- Holds the stud of a rubber foot under a 200 kg bench furnace.
- Datum: the axis of the foot's hole, on the upper face of the base floor.
- The floor is 2 mm steel with a 9 mm clearance hole. The foot's M8 stud comes up through it and ends 14 mm above the floor's upper face.
- Free room round the axis: 19.5 mm to the side wall, 21 mm inward, 18 mm to front and rear, 18 mm in height.
- Load: 500 N with all four feet bearing, 1,000 N if the furnace rocks on two. Sideways pushes when it is shifted on the bench.
- Indoors, dry. Never taken off; feet may be replaced.
- 240 a year.

A 2 mm floor would give an M8 thread of 1.25 mm pitch fewer than two turns, so the thread needs a thicker piece behind it. I use a 30 x 30 mm block, 10 mm high and tapped right through. That gives eight turns, and the stud's end stands 4 mm proud, so the full depth is used.

The square also spreads a sideways push on the foot over the thin floor, and leaves 3 mm or more to everything around it. S235 welds to the floor without trouble. It is sawn from flat bar of the finished section, so that only the sawn faces and the hole are worked. The thread is masked when the welded base is powder coated.

The part in CadQuery (millimetres):

```python
"""Foot pad."""

import cadquery as cq

PAD = 30
PAD_H = 10

result = (
    cq.Workplane("XY")
    .box(PAD, PAD, PAD_H, centered=(True, True, False))
    .faces(">Z")
    .workplane()
    .hole(8)
)
```
